- Plain bearing at one side of a track's idler wheel. It also takes the side thrust.
- Datum: the wheel's mid-plane.
- Wheel bore: 60 mm, from 23 mm out to a shoulder at 65 mm. The bush turns with the wheel.
- Fixed axle: 49.96 mm.
- A fixed collar's nose, 62 mm across, stands 69.25 mm out. End play of 0.25 mm is wanted here.
- Radial load: 45 kN at full recoil.
- Speed: up to about 49 rpm.
- Oil lies in a chamber inboard of the bush and must also reach the collar's nose and the seal beyond it.
- 600 a year.

Slow turning under a high load, with oil at hand, suits a plain bronze bush. Over 46 mm of length and a 50 mm axle, 45 kN makes about 20 MPa, which phosphor bronze carries. Turning gives bore, outside and flange at 600 a year without tooling.

The outside is 60.09 mm, a press fit that keeps the bush turning with the wheel. Pressing closes the bore by about 0.08 mm, so I turn it to 50.14 mm; roughly 0.1 mm of running clearance remains.

A flange 70 mm across and 4 mm thick fills the space from the shoulder to 69 mm out, which leaves the 0.25 mm of end play. One groove, 4 mm wide, runs along the bore, and another crosses the flange's face 1.2 mm deep. Together they lead oil from the chamber to the thrust face and the seal.

The model, in FreeCAD:

```python
"""Idler bush."""

import FreeCAD as App
import Part
from FreeCAD import Vector

IDLER_HUB = dict(axle=50, seat=60, flange=70, face=81)
BRONZE_FROM = 23
BEARING_FLANGE_T = 4
BEARING_PRESS, BEARING_PLAY = 0.09, 0.14  # pressing it in closes the bore by 0.08
OIL_GROOVE_W, OIL_GROOVE_DEEP = 4, 1.2
FACE_SEAL_L = 10
SEAL_FLOAT = 2
SEAL_ROOM = FACE_SEAL_L + SEAL_FLOAT
COVER_D = 94


def half_section(outside, inside):
    """The section of a turned piece, between two profiles (radius, z) that both run up its axis."""
    points = [Vector(r, 0, z) for r, z in outside + inside[::-1]]
    return Part.Face(Part.makePolygon(points + points[:1]))


def thrust_s(hub):
    return hub["face"] - SEAL_ROOM


def shoulder_s(hub):
    return thrust_s(hub) - BEARING_FLANGE_T


def bronze_profiles(hub):
    seat, bore, shoulder, end = (hub["seat"] + BEARING_PRESS) / 2, (hub["axle"] + BEARING_PLAY) / 2, shoulder_s(hub), thrust_s(hub)
    return ([(seat - 0.5, BRONZE_FROM), (seat, BRONZE_FROM + 2), (seat, shoulder), (hub["flange"] / 2, shoulder), (hub["flange"] / 2, end)],
            [(bore + 1, BRONZE_FROM), (bore, BRONZE_FROM + 1), (bore, end - 0.5), (bore + 0.5, end)])


hub = IDLER_HUB

bush = half_section(*bronze_profiles(hub)).revolve(Vector(0, 0, 0), Vector(0, 0, 1), 360)
bush = bush.cut(Part.makeBox(hub["axle"] / 2 + OIL_GROOVE_DEEP, OIL_GROOVE_W, thrust_s(hub),
                             Vector(0, -OIL_GROOVE_W / 2, 0)))
bush = bush.cut(Part.makeBox(COVER_D, OIL_GROOVE_W, OIL_GROOVE_DEEP,
                             Vector(-COVER_D / 2, -OIL_GROOVE_W / 2, thrust_s(hub) - OIL_GROOVE_DEEP)))

result = bush.removeSplitter()
Part.show(result)
```
